- Carries a mower's moulded drive wheel on its steel shaft and passes the torque.
- Datum: the shaft's shoulder, z = 0, outward.
- Shaft: seat 10 mm across with a flat 4.1 mm from the axis, ending at z = 19; then M8 with a lock nut and a washer of 24 x 2 mm.
- Wheel: glass-filled nylon. Its web, 4 mm thick, lies at z = 16 to 20. The wheel's middle will be shaped to suit this part, from z = 1 outward.
- The wheel must slide on and off over it, with a back cover whose hole is 48 mm.
- Peak torque 12 N m, both ways, with shocks.
- Wet grass and mud; out of sight.
- Needed: 60,000 a year.

Nylon creeps under a tight nut, so the clamping path has to be steel. A collar of 16 mm passes through the wheel's web and ends at z = 20, flush with it. The nut pulls washer, hub and shaft shoulder together, and the web is held without being crushed. The shaft's seat ends 1 mm short of the collar, so the nut always reaches the hub.

Torque goes into the wheel through a hexagon, 30 mm across flats and 16 long. Over the 15 mm inside the wheel, 12 N m presses with about 5 MPa at the corners, which is mild for filled nylon. The wheel slides off once the nut is undone.

The bore is 10.08 mm with a flat. Hexagon, collar and D-bore all run along one axis, so the hub is pressed and sintered without machining. Bare sintered steel will show some rust here; I accept that on a hidden part.

CAD program (CadQuery, mm):

```python
"""Wheel hub. z runs outward from the wheel's inner face, which lies 1 mm outward of the shaft's shoulder: the brief's z is 1 more than here."""

import math
import cadquery as cq

WEB_Z = 15
WEB_T = 4
HUB_AF, HUB_LONG, HUB_COLLAR = 30, 16, 16  # the collar passes through the wheel's web, so that the nut tightens on steel
HUB_SEAT, HUB_FLAT = 10, 4.1


def d_shaft(d, flat, start, end):
    """A round with a flat toward +y, so far from the axis."""
    half = math.sqrt((d / 2) ** 2 - flat ** 2)
    return (
        cq.Workplane("XY", origin=(0, 0, start))
        .moveTo(-half, flat)
        .threePointArc((0, -d / 2), (half, flat))
        .close()
        .extrude(end - start)
    )


hub = (
    cq.Workplane("XY", origin=(0, 0, WEB_Z - HUB_LONG))
    .polygon(6, 2 * HUB_AF / 3 ** 0.5)
    .extrude(HUB_LONG)
    .edges("|Z")
    .fillet(1)
)
hub = hub.union(cq.Workplane("XY", origin=(0, 0, WEB_Z)).circle(HUB_COLLAR / 2).extrude(WEB_T))
hub = hub.cut(d_shaft(HUB_SEAT + 0.08, HUB_FLAT + 0.04, WEB_Z - HUB_LONG, WEB_Z + WEB_T))

result = hub
```
